Two clamp jaws turn on one rivet, and each is closed by its own screw. Nothing pulls a jaw back when its screw is undone: that is this part's job. It must push both jaws open, at every angle.

Datum: the rivet's axis, halfway between the jaws' hubs. The rivet is 4 mm across, and the hubs leave 5.0 mm between them. In each jaw a flat seat faces inward, 3.7 mm outside the jaw's radial line, and runs to 14 mm from the axis. The angle between the jaws varies from about 14 to 76 degrees. Draw the part fitted, with one jaw 17 degrees past the centre line and the other 32 degrees out on the same side, so 15 degrees apart. The jaws swing level, so only friction resists. It gets splashed and wiped with ethanol. 1,000 a year.

Room round a rivet and two seats at varying angles suit a torsion spring: coils in the middle and a straight leg on each jaw. It is bent from 0.8 mm stainless 301 spring wire, which needs no plating.

The coil's mean radius is 3.3 mm, so its outside is at 3.7 mm, level with the seats, and each leg runs straight off the coil onto its jaw. The inside is 5.8 mm across, 0.9 mm clear of the rivet all round. About 4.5 turns at 0.82 mm pitch stand 4.5 mm high, in the 5.0 available. The legs are 13 mm long and end inside the 14 mm seats.

The rate is about 0.66 N mm per degree. The wire is bent to stand free 25 degrees wider than the open jaws, so about 16 N mm is left there. With the jaws 15 degrees apart it gives 57 N mm, and the wire sees 32 × 57 / (π × 0.8³) = 1,130 MPa, which hard-drawn 301 of this size can take.

The part in FreeCAD (millimetres):

```python
"""Jaw spring."""

from math import cos, radians, sin
import FreeCAD as App
import Part
from FreeCAD import Vector

SINGLE_AT = -17
FORK_AT = 32
WIRE, COIL_R, COIL_PITCH, COILS, LEG = 0.8, 3.3, 0.82, 4, 13


def polar(r, angle):
    return Vector(r * cos(radians(angle)), r * sin(radians(angle)), 0)


def spring_path():
    """One leg on the jaw at SINGLE_AT, the coils round the rivet, the other leg on the jaw at FORK_AT."""
    turns = COILS + (180 - SINGLE_AT - FORK_AT) / 360
    helix = Part.makeHelix(COIL_PITCH, turns * COIL_PITCH, COIL_R)
    helix.Placement = App.Placement(
        Vector(0, 0, -turns * COIL_PITCH / 2),
        App.Rotation(Vector(0, 0, 1), 90 + SINGLE_AT),
    )
    coil = helix.Edges[0]
    start = coil.valueAt(coil.FirstParameter)
    end = coil.valueAt(coil.LastParameter)
    return Part.Wire([
        Part.LineSegment(start + polar(LEG, SINGLE_AT), start).toShape(),
        coil,
        Part.LineSegment(end, end + polar(LEG, -FORK_AT)).toShape(),
    ])


path = spring_path()
leg = path.Edges[0]
profile = Part.Wire([
    Part.Circle(leg.valueAt(leg.FirstParameter), leg.tangentAt(leg.FirstParameter), WIRE / 2).toShape()
])
spring = path.makePipeShell([profile], True, False)

result = spring
Part.show(result)
```
